- Journal on one side of a robot's wrist: the swinging fork turns on it, and a drive shaft passes through it.
- Datum: the wrist's machined side face, counting outward. The face has a 46 mm bore, 22 mm deep, and four M5 threads on a 56 mm circle.
- The fork's ball bearing, 70 x 90 x 10 mm, lies at 9 to 19 mm. Up to there the fork's opening is 82 mm.
- The shaft's bearing, 17 x 40 x 17.5 mm, lies at -9 to 8.5 mm and must be held both ways. Its lip seal, 40 mm outside and 7 mm wide, ends at 19 mm.
- Grease inside the wrist may not leak past.
- Radial load up to 8 kN at 14 mm, if the roll drive's peak torque of 940 N m is taken over 120 mm.
- Yearly need: 400.

Everything here is round and concentric, so it is turned from C45 and the bearing seats are ground. Steel is needed for the walls: between the 46 mm spigot and the 40 mm bore only 3 mm are left, and about 1.7 mm under the O-ring's groove. Even if that groove, up to 6 mm inside the wrist's face, took the whole load, it would see 8,000 x 20 / 2,300 = 70 MPa.

The spigot reaches 14 mm into the wrist and has a 2 mm groove for a thin O-ring. Outside, a 75 mm collar rests on the face, stands clear inside the fork's 82 mm opening and gives the 70 mm bearing its shoulder.

The 40 mm bore runs through to a step of 35 mm, on which the shaft's bearing rests. A circlip groove holds it from the other side, and the seal fits in the same bore in front.

Four M5 screws go through between bore and bearing seat. Their heads are sunk 6 mm, so nothing stands out toward the belt.

CAD program (FreeCAD, mm):

```python
"""Trunnion. Its z runs outward along the axis; the wrist's side face, the brief's datum, lies at z = 44."""

import math
import FreeCAD as App
import Part
from FreeCAD import Vector


def polar(radius, angle):
    return radius * math.cos(math.radians(angle)), radius * math.sin(math.radians(angle))


def bolt_circle(count, pcd, start=0):
    return tuple(polar(pcd / 2, start + k * 360 / count) for k in range(count))


LEAD = 0.5
SLIP = 0.04
BOND = 0.03
K5 = 0.01  # on the ground seat of a bearing
CLEARANCE = {3: 3.4, 4: 4.5, 5: 5.5, 6: 6.6, 8: 9, 10: 11, 12: 13.5, 16: 17.5, 20: 22}
COUNTERBORE = {4: 8, 5: 10, 6: 11, 8: 15, 10: 18, 12: 20, 16: 26, 20: 34}
KNUCKLE_Y = 44
BELT_FLOOR = 63
TRUNNION_RING = 43.5
TRUNNION_RING_Y = 39
CROSS_BEARING_Y, CROSS_BEARING_W = 35, 17.5
TRUNNION_SCREWS = bolt_circle(4, 56, 45)


def spun(outline):
    """Revolves (radius, height) corners about z."""
    points = [Vector(r, 0, z) for r, z in outline]
    face = Part.Face(Part.makePolygon(points + points[:1]))
    return face.revolve(Vector(0, 0, 0), Vector(0, 0, 1), 360)


def rod(d, start, end, at=(0, 0)):
    return Part.makeCylinder(d / 2, end - start, Vector(at[0], at[1], start))


def grooved(d, start, width, inside=False):
    """A groove for an O-ring, or for a circlip to DIN 471 or, inside, DIN 472."""
    if inside:
        return rod(d, start, start + width)
    return rod(d + 12, start, start + width).cut(rod(d, start, start + width))


def clear_for(points, m, seat, grip, sink):
    """Clearance holes for screws, under counterbores sink deep."""
    tools = []
    for point in points:
        tools.append(rod(COUNTERBORE[m], seat, seat + sink + 0.5, point))
        tools.append(rod(CLEARANCE[m], seat - grip - 0.5, seat + 0.5, point))
    return tools


# Edges that stand out are chamfered.
start = 30
wrist = (46 - SLIP) / 2
flange = 75 / 2
spigot = (70 + K5) / 2
outer = [
    (wrist - LEAD, start),
    (wrist, start + LEAD),
    (wrist, KNUCKLE_Y),
    (flange - LEAD, KNUCKLE_Y),
    (flange, KNUCKLE_Y + LEAD),
    (flange, BELT_FLOOR - 10 - LEAD),
    (flange - LEAD, BELT_FLOOR - 10),
    (spigot, BELT_FLOOR - 10),
    (spigot, BELT_FLOOR - LEAD),
    (spigot - LEAD, BELT_FLOOR),
]
bore = 35 / 2
bearing = (40 + BOND) / 2
inner = [
    (bore + LEAD, start),
    (bore, start + LEAD),
    (bore, CROSS_BEARING_Y - LEAD),
    (bore + LEAD, CROSS_BEARING_Y),
    (bearing, CROSS_BEARING_Y),
    (bearing, BELT_FLOOR - LEAD),
    (bearing + LEAD, BELT_FLOOR),
]

trunnion = spun(outer + inner[::-1])
trunnion = trunnion.cut(grooved(TRUNNION_RING, TRUNNION_RING_Y - 1, 2))
trunnion = trunnion.cut(grooved(42.5, CROSS_BEARING_Y + CROSS_BEARING_W, 1.85, inside=True))
for tool in clear_for(TRUNNION_SCREWS, 5, seat=BELT_FLOOR - 6, grip=BELT_FLOOR - 6 - KNUCKLE_Y, sink=6):
    trunnion = trunnion.cut(tool)

result = trunnion.removeSplitter()
Part.show(result)
```
